Two rows of ten magnets are glued end to end round a servo motor's rotor, and each row needs a cover that keeps chips and loose magnets out of the air gap if the glue lets go. Over the magnets the rotor is 76 mm across, and the stator's bore is 78. Keep at least 0.4 mm of running gap.

Each row takes up one half of a 46 mm core. The magnets are 22.9 mm long and weigh 15.5 g each; their undersides are 33 mm from the axis, and their outer end edges have 0.5 mm chamfers. The outer ends of both rows should be covered too. The cover must not short-circuit the magnets' field. Top speed is 3,000 rpm, and we need 40,000 a year.

Ordinary steel would carry the field from magnet to magnet, so the sleeve is 304 stainless, drawn as a cup from thin sheet.

The bore is 76.2 mm, which leaves 0.1 for glue. With a 0.4 mm wall it is 77 outside, and 0.5 mm of running gap remains. If the glue fails, each magnet pulls 54 N at 3,000 rpm. Ten of them put 540 / 2π = 86 N into the wall, which over 0.4 × 23.3 mm is about 9 MPa.

The cup's floor covers the magnets' ends. Its 62 mm hole stops inside their undersides at radius 33. The inside bend is 1 mm, just clear of the chamfered edges. At 23.3 mm long, one cup slides on from each end and their mouths stay 0.2 mm apart, so both floors can seat on the core. That slot lies over the joint between the rows, and only finer grit can get out. Cups of 23 mm would leave 0.8 mm there, and let out chips big enough to jam in the 0.5 mm running gap.

CAD program (FreeCAD, mm):

```python
"""Magnet sleeve."""

import FreeCAD as App
import Part
from FreeCAD import Vector

ROTOR_D = 76
SLEEVE_GLUE = 0.1
SLEEVE_T, SLEEVE_L, SLEEVE_BEND, SLEEVE_HOLE = 0.4, 23.3, 1, 62


def rounded_cylinder(radius, height, bend, z=0):
    """A cylinder standing on z, its bottom edge rounded."""
    body = Part.makeCylinder(radius, height, Vector(0, 0, z))
    bottom = [e for e in body.Edges if abs(e.CenterOfMass.z - z) < 0.001]
    return body.makeFillet(bend, bottom)


def cup(bore, thickness, bend, height, hole):
    """A drawn cup, its floor on z = 0 and its mouth up."""
    outside = rounded_cylinder(bore / 2 + thickness, height, bend + thickness)
    inside = rounded_cylinder(bore / 2, height, bend, thickness)
    opening = Part.makeCylinder(hole / 2, thickness + 2, Vector(0, 0, -1))
    return outside.cut(inside).cut(opening)


sleeve = cup(ROTOR_D + 2 * SLEEVE_GLUE, SLEEVE_T, SLEEVE_BEND, SLEEVE_L, SLEEVE_HOLE)

result = sleeve.removeSplitter()
Part.show(result)
```
